This gear sits on the servomotor that turns a robot arm about its base. It drives a hardened 93-tooth spur gear, module 2, 20°, at 120 mm centres, with a ratio of 3.44.

Measure from the shoulder of the motor's shaft. The shaft is 24 mm in diameter and runs 34 mm beyond the shoulder, with an 8 × 7 × 30 key and an M6 thread in its end. The large gear's teeth lie 28 to 42 mm from the shoulder. Motor and gear go in together through a 64 mm bore, which ends 50 mm from the shoulder.

Torque is 5.7 N·m lasting and 17 N·m at peak, both ways, at up to 4,100 rpm in grease. The large gear's teeth are thinned by 0.11 mm, and the centres may be 0.08 mm off. The pair must never bind, yet backlash should stay under 0.25 mm at the nominal centres. 600 a year.

The ratio fixes 27 teeth, which makes 58 mm over the tips and leaves 3 mm all round in the 64 mm bore. The teeth are 18 mm wide and overlap the large gear by 2 mm at each end, so the axial position needs no shims.

At 17 N·m the tooth force is 17 ÷ 0.027 = 630 N, only about 65 MPa of bending. Wear decides the material: 16MnCr5, turned, broached, hobbed, case-hardened and superfinished. The bore is ground afterwards, true to the pitch line.

I leave the flanks unground to save cost and thin the teeth by 0.11 mm. That gives 0.22 mm of backlash; the centres can take 0.06, and the rest is for distortion in the quench.

The bore is 35 mm long on a 34 mm shaft, so an end washer draws the hub against the shoulder and does not bottom on the shaft. A 34 mm recess in the toothed end takes that washer.

The part in CadQuery (millimetres):

```python
"""J1 pinion. The shoulder of the motor's shaft lies on z = 0, and the shaft points to -z."""

import math
import cadquery as cq

LEAD_IN = 0.5


def polar(radius, angle):
    return radius * math.cos(math.radians(angle)), radius * math.sin(math.radians(angle))


MAIN_KEY_WIDE, MAIN_KEY_IN_HUB = 8, 3.3  # a parallel key to DIN 6885 A, and how deep the hub is cut for it
MEDIUM_MOTOR_SHAFT = 24
J1_MODULE = 2
J1_PINION_TEETH = 27
THINNING = 0.11  # of each tooth: half the backlash
J1_PINION_LONG, J1_PINION_WIDE, J1_PINION_HUB, J1_PINION_SEAT, J1_PINION_RECESS = 44, 18, 42, 35, 34


def tip_r(module, teeth):
    return module * (teeth + 2) / 2


def tooth_gaps(module, teeth, low, wide):
    """The gaps between 20 degree involute teeth; one tooth stands on +x."""
    pitch = module * teeth / 2
    base, root, tip = pitch * math.cos(math.radians(20)), pitch - 1.25 * module, pitch + 1.1 * module

    def involute(r):
        angle = math.acos(min(base / r, 1))
        return math.tan(angle) - angle

    def flank(r, side):
        return polar(r, side * math.degrees((math.pi * module / 2 + THINNING) / (2 * pitch) + involute(r) - involute(pitch)))

    middle = (base + tip) / 2
    gap = (
        cq.Workplane("XY", origin=(0, 0, low))
        .moveTo(*flank(root, -1))
        .lineTo(*flank(base, -1))
        .threePointArc(flank(middle, -1), flank(tip, -1))
        .lineTo(*flank(tip, 1))
        .threePointArc(flank(middle, 1), flank(base, 1))
        .lineTo(*flank(root, 1))
        .close()
        .extrude(wide)
        .val()
    )
    return cq.Workplane("XY").polarArray(0, 180 / teeth, 360, teeth).eachpoint(lambda loc: gap.moved(loc))


tip = tip_r(J1_MODULE, J1_PINION_TEETH)
hub = J1_PINION_HUB / 2
recess = J1_PINION_RECESS / 2
bore = MEDIUM_MOTOR_SHAFT / 2

# Corners (radius, height): up the outside, then down the inside
pinion = (
    cq.Workplane("XZ")
    .polyline([
        (tip, -J1_PINION_LONG),
        (tip, J1_PINION_WIDE - J1_PINION_LONG),
        (hub, J1_PINION_WIDE - J1_PINION_LONG),
        (hub, -1),
        (hub - 1, 0),
        (bore + LEAD_IN, 0),
        (bore, -LEAD_IN),
        (bore, -J1_PINION_SEAT),
        (recess, -J1_PINION_SEAT),
        (recess, -J1_PINION_LONG),
    ])
    .close()
    .revolve(360, (0, 0, 0), (0, 1, 0))
)

pinion = pinion.cut(tooth_gaps(J1_MODULE, J1_PINION_TEETH, -J1_PINION_LONG, J1_PINION_WIDE))

# The hub's keyway on +x
keyway = cq.Workplane("XY", origin=(0, 0, -J1_PINION_LONG)).box(
    bore + MAIN_KEY_IN_HUB, MAIN_KEY_WIDE, J1_PINION_LONG, centered=(False, True, False)
)

result = pinion.cut(keyway)
```
